Behind the front edge of a way cover's outer box, on its upright face, sits a replaceable strip that carries a rubber wiper and keeps hot chips away from it. Measured rearward from that edge, two spring clips, 10 mm wide and 37 mm apart, have noses at 18 mm that rise 0.4 mm, and a step at 30 mm that stops the strip; the wiper is bonded from 6 to 15 mm, and its tip reaches 1.2 mm ahead of the edge. The inner box slides past 2.5 mm below the sheet that the strip lies against, and covers 56.7 mm of the face's length; the far side takes the same strip, so 120 a year are pushed in by hand from the front.

The strip has to fit in a 2.5 mm gap together with a wiper, so it is thin: 0.5 mm stainless 304, which hot chips do not harm. It is laser cut and bent once. Hands push on its front edge, where square corners, or the burr that laser cutting can leave, could cut a finger. So the two front corners are rounded to 2 mm, and all edges are deburred.

The flat part is 30 mm deep and ends at the clips' step. Two windows, 11 × 2.6 mm, take the noses with 0.5 mm to spare at each side, so the strip snaps home and pulls out again.

The front 6 mm reach ahead of the box and bend down by 10 degrees. Their edge then runs 0.9 mm above the inner box. It pushes chips off without touching the sheet, and covers the wiper's tip. At 55 mm long, the strip stays 0.8 mm inside the covered length at each end.

CAD program (OpenSCAD, mm):

```openscad
// Apron carrier 1. It stands 0.9 clear of the next box, pushes the chips off it and shields the wiper.

$fn = 96;

STEP = 4;
SHEET = 1.5;
SLOPE = 30;
APRON = 65;
BEND_R = 0.5;  // inside radius
EDGE_R = 2;  // on the front corners, which a hand meets; all edges are deburred
CARRIER_T = 0.5;
CARRIER_REACH = 6;
CARRIER_ANGLE = 10;
CORNER_GAP = 0.7;
CARRIER_LAP = 30;  // under the shell
WINDOW = [11, 2.6];  // a window takes each clip's nose
CLIP_NOSE = 18;
CLIP_PITCH = 40;  // within a pair
CLIP_END = 9;  // from a carrier's end
SLIDER_T = 3.5;
SHIM_T = 0.8;  // nominal; the shims under the sliders between the boxes are picked from 0.3 to 1.5 to leave PLAY
PLAY = 0.2;
WRAP_STEP = SHEET + SHIM_T + SLIDER_T + PLAY;

// The stretch where the apron covers the apron of the next box
apron_low = WRAP_STEP - APRON;
apron_top = STEP * tan(SLOPE) - STEP / cos(SLOPE);
carrier_length = floor(2 * (apron_top - apron_low - 2 * CORNER_GAP)) / 2;

clip_pitch = min(CLIP_PITCH, carrier_length - 2 * CLIP_END);
eps = 0.01;

function arc(centre, r, from, to, steps = 10) =
    [for (i = [0:steps]) let (a = from + (to - from) * i / steps)
        centre + r * [cos(a), sin(a)]];

// Section of the bent strip: X to the rear, Y up
module carrier_section() {
    bend_centre = [(BEND_R + CARRIER_T / 2) * tan(CARRIER_ANGLE / 2), -CARRIER_T - BEND_R];
    lip = [-CARRIER_REACH, -CARRIER_T / 2 - CARRIER_REACH * tan(CARRIER_ANGLE)];
    half = CARRIER_T / 2 * [-sin(CARRIER_ANGLE), cos(CARRIER_ANGLE)];

    polygon(concat(
        [[CARRIER_LAP, 0]],
        arc(bend_centre, BEND_R + CARRIER_T, 90, 90 + CARRIER_ANGLE),
        [lip + half, lip - half],
        arc(bend_centre, BEND_R, 90 + CARRIER_ANGLE, 90),
        [[CARRIER_LAP, -CARRIER_T]]
    ));
}

module strip() {
    difference() {
        rotate([90, 0, 90])
            linear_extrude(height = carrier_length, center = true)
                carrier_section();

        for (side = [-1, 1])
            translate([side * clip_pitch / 2, CLIP_NOSE, -CARRIER_T / 2])
                cube([WINDOW[0], WINDOW[1], CARRIER_T + 2 * eps], center = true);

        // Front corners, cut square to the bent front
        translate([0, 0, -CARRIER_T / 2])
            rotate([CARRIER_ANGLE, 0, 0])
                for (side = [-1, 1])
                    translate([side * (carrier_length / 2 - EDGE_R), EDGE_R - CARRIER_REACH / cos(CARRIER_ANGLE), 0])
                        linear_extrude(height = 2 * CARRIER_T, center = true)
                            difference() {
                                translate([side * EDGE_R, -EDGE_R])
                                    square(2 * EDGE_R, center = true);
                                circle(r = EDGE_R);
                            }
    }
}

strip();
```
